- Closes one side of a robot's shoulder. The same part must fit both sides: belt drive on one, cables on the other.
- It stands on a cast rim shaped like a drop: arcs of 99.5 and 66.5 mm radius, with centres 94 mm apart. Datum: the large arc's centre and the rim's face.
- A foam gasket, squeezed to 2 mm, lies between.
- Pulleys turn inside, up to 33.5 mm above the rim: one 80 mm across at the datum, one 47 mm across and 129 mm toward the tip.
- Four posts with M4 threads end 30 mm above the rim, 80 mm to either side of the datum along the drop and 14 mm to each side of its middle line.
- Knocks from people and trolleys; fitters take it off to change a belt.
- 1,000 a year.

At 1,000 a year a mould pays, and ABS takes knocks and comes in the right colour without paint. The wall is 2.5 mm.

The outline stays 0.5 mm inside the casting's arcs, at 99 and 66 mm, so no edge stands out to catch. The side is 36 mm high. With the gasket its inside lies 2 + 36 − 2.5 = 35.5 mm above the rim, 2 mm clear of the pulleys. From there the face rises to a ridge at 48 mm; a crowned face is stiffer than a flat one.

The posts end below the face, so two oblong recesses run down to them, each with two screws. Their floors rest on the posts, which limits how far the gasket is squeezed, and the button heads lie out of harm's way.

Sides and recesses are drafted for the mould. The drop is symmetrical about its long axis, so one mould serves both sides. Shallow lines mark the edges between the facets.

The model, in CadQuery:

```python
"""Shoulder cover. The origin is the large arc's centre, with x toward the tip; z = 0 is the cover's edge on the squeezed gasket, 2 mm above the rim's face."""

import math
import cadquery as cq

CLEARANCE = {3: 3.4, 4: 4.5, 5: 5.5, 6: 6.6, 8: 9, 10: 11}  # ISO 273, medium


def polar(radius, angle, centre=(0, 0)):
    return centre[0] + radius * math.cos(math.radians(angle)), centre[1] + radius * math.sin(math.radians(angle))


EAR_R = 100
EAR_TIP = 67
EAR_DROP = 94
COVER_R = EAR_R - 1
COVER_TIP = EAR_TIP - 1
COVER_RIM = 36
COVER_CREST = 48
COVER_RECESSES = [(-80, 0, 90), (80, 0, 90)]
COVER_WALL = 2.5
GASKET_T = 2
PILLAR = 30
RECESS_W = 12
RECESS_PITCH = 28
FACET_LINE = (1.6, 0.5)  # the edge between two facets is moulded as a line this wide and deep

TANGENT_ANGLE = math.degrees(math.acos((COVER_R - COVER_TIP) / EAR_DROP))


def recess_spots():
    return [polar(side * RECESS_PITCH / 2, angle, (x, y)) for x, y, angle in COVER_RECESSES for side in (-1, 1)]


def teardrop(r, tip, length, z, size=1):
    """Two arcs, about the origin and about x = length, and the lines between; size shrinks both arcs toward their centres."""
    big, small = (
        [polar(radius * size, side * TANGENT_ANGLE, (x, 0)) for side in (1, -1)]
        for radius, x in ((r, 0), (tip, length))
    )
    return (
        cq.Workplane("XY", origin=(0, 0, z))
        .moveTo(*big[0])
        .threePointArc((-r * size, 0), big[1])
        .lineTo(*small[1])
        .threePointArc((length + tip * size, 0), small[0])
        .close()
        .val()
    )


def facet_lines(z0, z1):
    lines = (
        cq.Workplane("XY", origin=(EAR_DROP / 2, 0, z0))
        .slot2D(EAR_DROP + FACET_LINE[0], FACET_LINE[0])
        .extrude(z1 - z0)
    )
    for x in (0, EAR_DROP):
        for side in (-1, 1):
            line = (
                cq.Workplane("XY")
                .box(COVER_R, 0.9 * FACET_LINE[0], z1 - z0, centered=(False, True, False))
                .rotate((0, 0, 0), (0, 0, 1), side * TANGENT_ANGLE)
                .translate((x, 0, z0))
            )
            lines = lines.union(line)
    return lines


def teardrop_body(wall):
    """A drafted rim, a bevelled edge and a crown that rises to a ridge; with wall, the room inside."""
    def section(z, inset, size=1):
        return teardrop(COVER_R - wall - inset, COVER_TIP - wall - inset, EAR_DROP, z, size)

    rim, rise, edge = COVER_RIM - wall, COVER_CREST - COVER_RIM, 3 - 0.6 * wall
    base = cq.Solid.makeLoft([section(-wall, 0), section(rim - edge, 1), section(rim, 1 + edge)], True)
    steps = ((1, 0), (0.5, 0.58), (0.1, 0.94) if wall else (0.02, 1))
    crown = cq.Workplane(obj=cq.Solid.makeLoft([section(rim + rise * lift, 1 + edge, size) for size, lift in steps]))
    body = cq.Workplane(obj=base).union(crown)
    if not wall:
        lines = facet_lines(rim + 0.1, COVER_CREST + 1)
        body = body.cut(lines.cut(crown.translate((0, 0, -FACET_LINE[1]))))

    floor = PILLAR - GASKET_T + COVER_WALL - wall
    width = RECESS_W + 2 * wall
    for x, y, angle in COVER_RECESSES:
        recess = (
            cq.Workplane("XY", origin=(x, y, floor))
            .slot2D(RECESS_PITCH + width - 0.5, width - 0.5, angle)
            .workplane(offset=25)
            .slot2D(RECESS_PITCH + width + 1.5, width + 1.5, angle)
            .loft(combine=False)
        )
        body = body.cut(recess)
    return body


screw_holes = cq.Workplane("XY").pushPoints(recess_spots()).circle(CLEARANCE[4] / 2).extrude(COVER_CREST)

result = teardrop_body(0).cut(teardrop_body(COVER_WALL)).cut(screw_holes)
```
